This piece joins the front post of a tracked carrier's side frame to the top of the track housing. The datum is the post's axis, at the housing's top face.

- Above: a post, 40 mm square, with four triangular gussets, 4 mm thick. They run forward, back and to both sides, and end 65 mm from the axis. Post and gussets are steel, and the post is closed at its upper end.
- Below: a flat steel housing top, 190 mm wide, whose front edge is 70 mm ahead of the axis. It has four 9 mm holes, 77 mm to each side, at 52 mm ahead and 60 mm behind.
- A cabinet wall stands 82 mm behind the axis.
- Load: up to 950 N down, with 250 N sideways acting 350 mm above the piece.
- The frame must come off the housing for service. Mud and rain.
- 100 a year.

A flat plate does this job: the post and gussets are welded to it, and four M8 bolts hold it to the housing. It is laser-cut from 5 mm S235, 190 x 151 mm, as wide as the housing and flush with its front edge. It stops 1 mm short of the cabinet wall.

The sideways load makes 250 x 0.35 = 88 N m. The bolt rows are 154 mm apart, so each of the two bolts on the lifting side pulls 284 N. The farther one lies 61 mm from the nearest gusset's tip, which gives 17 N m. Taken over 60 mm of the plate's width, that is 70 MPa.

An 8 mm hole under the post vents it, since it would otherwise be a closed box during welding and coating. The corners have 2 mm radii, and the plate is tumbled before welding to break its cut edges.

The model, in CadQuery:

```python
"""Front foot."""

import cadquery as cq

BOTH = (1, -1)
CLEARANCE = {3: 3.4, 4: 4.5, 5: 5.5, 6: 6.6, 8: 9, 10: 11, 12: 13, 16: 17}
POST_Y = 480
HOUSING_HALF = 95
HOUSING_FRONT = -550
FOOT_T = 5
FOOT_BOLT, FOOT_BOLT_U = 8, 77
FOOT_BOLT_Y = {"front": (-532, -420), "rear": (422, 497)}
CABINET_Y = {"front": (-398, -43), "rear": (-41, 409)}


def datum(x, y):
    """The workplane origin that brings the point (x, y) of an outline to the piece's origin."""
    return (-x, -y, 0)


end = "front"
front = HOUSING_FRONT
rear = CABINET_Y["front"][0] - 1
post_y = -POST_Y

plate = (
    cq.Workplane("XY", origin=datum(0, post_y))
    .center(0, (front + rear) / 2)
    .rect(2 * HOUSING_HALF, rear - front)
    .extrude(FOOT_T)
    .edges("|Z")
    .fillet(2)
    .faces(">Z")
    .workplane(origin=datum(0, post_y))
    .pushPoints([(way * FOOT_BOLT_U, y) for way in BOTH for y in FOOT_BOLT_Y[end]])
    .hole(CLEARANCE[FOOT_BOLT])
    .pushPoints([(0, post_y)])
    .hole(2 * 4)  # vents the post
)

result = plate
```
